Mounting plate for 7 kg of switchgear in a closed vehicle cabinet; it must also cool it (about 115 W). 40 yearly. x from the centre line, z from the floor, mm.

Room: 1,330 wide, z 525 to 955. M5 standoffs: x ±80, ±635; z 550, 930. They hold the plate 6 off the cabinet's sheet-steel back. A motor 90 wide stands through the plane at x 0, up to z 715.

M4 devices, centre, then screw offsets:
- (−555, 825) ±52, ±92
- (−410, 850), (−410, 690) 0, ±67
- (−570, 640), (−300, 610) 0, ±42
- (−305, 765) 0, ±32
- (−195, 610) ±47, ±57
- (145, 620) 0, ±62
- (535, 830) ±82, ±87
- (385, 835) 0, ±82
- (−195, 722) 0, ±34
- (515, 660) ±112, 0

Circuit board: M3 press-in standoffs, 4.2 hole: (295, 620) ±80, ±50 and 0, ±35.

Heat picks the material. In 5052 aluminium the whole plate works as a cooling surface, but only its front counts, as the air in the 6 mm behind it hardly moves: 1,300 × 410 less the notch gives about 0.51 m². At some 8 W/m²K, 115 W raise it roughly 28 K above the cabinet's air; the amplifiers' ratings must be checked at that temperature. Steel of the same thickness would spread the heat less well from the amplifiers.

A thickness of 6 mm lets an M4 thread run for more than eight turns. Devices screw straight into the plate, with no nuts to reach behind it. It also keeps the plate stiff between its eight standoffs.

The outline is laser-cut flat, and the 30 device holes are then drilled and tapped. The six board holes stay plain for press-in standoffs. A notch 110 wide runs 200 up from the lower edge, so the plate goes in and out past the motor without disturbing it. Its corners are rounded 10 mm.

The part in CadQuery (millimetres):

```python
"""Electrical plate, drawn lying flat: y here is the height z above the floor, and the devices stand on the face at z = 6."""

import cadquery as cq

GEAR_PLATE_T = 6
GEAR_PLATE_HALF = 650
GEAR_PLATE_Z = (535, 945)
STANDOFFS = [(x, z) for x in (-635, -80, 80, 635) for z in (550, 930)]
DEVICES = {  # wide, high, deep, terminals, then x and z of each copy on the electrical plate
    "traction amplifier": (120, 170, 52, 8, (-555, 825)),
    "small amplifier": (90, 120, 44, 6, (-410, 850), (-410, 690)),
    "contactor": (64, 70, 52, 4, (-570, 640), (-300, 610)),
    "precharge": (80, 50, 30, 4, (-305, 765)),
    "fuse block": (110, 100, 36, 10, (-195, 610)),
    "isolator": (50, 64, 46, 2),
    "brake lever": (44, 100, 30, 2),
    "converter": (90, 110, 36, 4, (145, 620)),
    "computer": (180, 160, 50, 10, (535, 830)),
    "safety controller": (100, 150, 50, 22, (385, 835)),
    "sounder": (54, 54, 30, 1, (-195, 722)),
}
BOARD_W = 170
BOARD_H = 110
BOARD_X = 295
BOARD_Z = 620
BOARD_HOLES = [(u * (BOARD_W / 2 - 5), v * (BOARD_H / 2 - 5)) for u in (-1, 1) for v in (-1, 1)] + [(0, -35), (0, 35)]
DIN_X = 515
DIN_Z = 660
DIN_SCREWS = 224
CLEAR = {3: 3.4, 4: 4.5, 5: 5.5, 6: 6.6, 8: 9, 10: 11, 12: 13.5, 14: 15.5, 16: 17.5, 20: 21}
STANDOFF_D = {3: 4.2, 5: 7.1}
SIDES = (-1, 1)


def device_screws(kind):
    w, h = DEVICES[kind][:2]
    return [(u, s * (h / 2 + 7)) for u in ((8 - w / 2, w / 2 - 8) if w > 100 else (0,)) for s in SIDES]


DEVICE_SCREWS = [(x + u, z + v) for kind, row in DEVICES.items() for x, z in row[4:] for u, v in device_screws(kind)]
DIN_HOLES = [(DIN_X + s * DIN_SCREWS / 2, DIN_Z) for s in SIDES]

low, high = GEAR_PLATE_Z
plate = (
    cq.Workplane("XY", origin=(0, (low + high) / 2, 0))
    .rect(2 * GEAR_PLATE_HALF, high - low)
    .extrude(GEAR_PLATE_T)
    .edges("|Z")
    .fillet(5)
)

# round the steering motor
notch = cq.Workplane("XY", origin=(0, low, 0)).rect(110, 400).extrude(GEAR_PLATE_T).edges("|Z").fillet(10)
plate = plate.cut(notch)

for spots, d in (
    (STANDOFFS, CLEAR[5]),
    (DEVICE_SCREWS + DIN_HOLES, 4),
    ([(BOARD_X + u, BOARD_Z + v) for u, v in BOARD_HOLES], STANDOFF_D[3]),
):
    plate = plate.faces(">Z").workplane(origin=(0, 0, GEAR_PLATE_T)).pushPoints(spots).hole(d)

result = plate
```
